Balls of 6 mm are fed into the race of a swivel through a hole in its aluminium housing. This part then closes the hole.

All depths are from the flat pad round the hole's mouth:
- M10 x 1 thread to 7 mm;
- 9 mm bore to 8.5 mm, ending in a step;
- 6.2 mm bore from there into the race, whose floor lies at 11.2 mm.

The balls must roll past without touching the part, yet find no pocket to drop into. Nothing may stand above the pad. The part must stay put on a vibrating truck and come out again with a hand tool. It sees rain outside and grease inside, and carries no load. Two go into each product, so 1,000 a year.

Depth is the one size that matters. If the plug goes too deep the balls strike it; if it stays too shallow they fall into the hole. So the thread does not set the depth. A shoulder on the plug lands on the hole's step at 8.5 mm, and a 6.1 mm stem reaches on to 11 mm. Its tip then lies 0.2 mm behind the race's floor.

The M10 x 1 thread is 5.5 mm long. Below it the plug is necked to 8.6 mm, which clears the 9 mm bore. A 5 mm hexagon socket, 3.5 mm deep, keeps the head flush with the pad, and thread lock holds it against vibration.

With no load to carry, 6061 is strong enough, and it matches the housing's metal in the wet. The plug is turned from bar, the socket is broached, and the piece is anodised black.

CAD program (build123d, mm):

```python
"""Ball plug. z = 0 on the pad; seated, its tip lies 0.2 behind the race's floor."""

import math
from build123d import *

EDGE = 0.5
DRILL_POINT = 140
PLUG_M, PLUG_PITCH, PLUG_THREAD, PLUG_SEAT, PLUG_L, PLUG_KEY, PLUG_SOCKET, FILLING_D = 10, 1, 5.5, 8.5, 11, 5, 3.5, 6.2


def tan(angle):
    return math.tan(math.radians(angle))


def axis_plane(at, along):
    return Plane(origin=at, z_dir=along)


def turn(outline, plane=Plane.XY, mode=Mode.ADD):
    """Revolves a closed outline of (diameter, z) about the plane's z axis."""
    with BuildSketch(Plane(plane.origin, x_dir=plane.x_dir, z_dir=-plane.y_dir), mode=Mode.PRIVATE) as half:
        Polygon(*[(d / 2, z) for d, z in outline], align=None)
    revolve(half.sketch, Axis(plane.origin, plane.z_dir), mode=mode)


def solid_of(outline):
    """Closes an outline on its axis."""
    return [(0, outline[0][1]), *outline, (0, outline[-1][1])]


def drill(at, along, d, depth, tap=0, tap_depth=0, point=True):
    """A hole from at, with the drill's point; a tapped length is plain at the thread's diameter."""
    mouth = [(tap, 0), (tap, tap_depth), (d, tap_depth)] if tap else [(d, 0)]
    turn([(0, 0), *mouth, (d, depth), (0, depth + point * d / 2 / tan(DRILL_POINT / 2))], axis_plane(at, along), Mode.SUBTRACT)


def plug_outline():
    stem, neck = FILLING_D - 0.1, PLUG_M - 1.4 * PLUG_PITCH
    return [(stem - 0.4, -PLUG_L), (stem, 0.2 - PLUG_L), (stem, -PLUG_SEAT), (neck, -PLUG_SEAT), (neck, -PLUG_THREAD - 0.7), (PLUG_M, -PLUG_THREAD),
            (PLUG_M, -EDGE), (PLUG_M - 2 * EDGE, 0)]


def hexagon(across, z0, z1, mode=Mode.ADD):
    with BuildSketch(Plane.XY.offset(z0), mode=Mode.PRIVATE) as flats:
        RegularPolygon(across / 2, 6, major_radius=False)
    extrude(flats.sketch, z1 - z0, mode=mode)


with BuildPart() as plug:
    turn(solid_of(plug_outline()))
    drill((0, 0, 0), (0, 0, -1), PLUG_KEY, PLUG_SOCKET + 1)
    hexagon(PLUG_KEY, -PLUG_SOCKET, 0, Mode.SUBTRACT)

result = plug.part
```
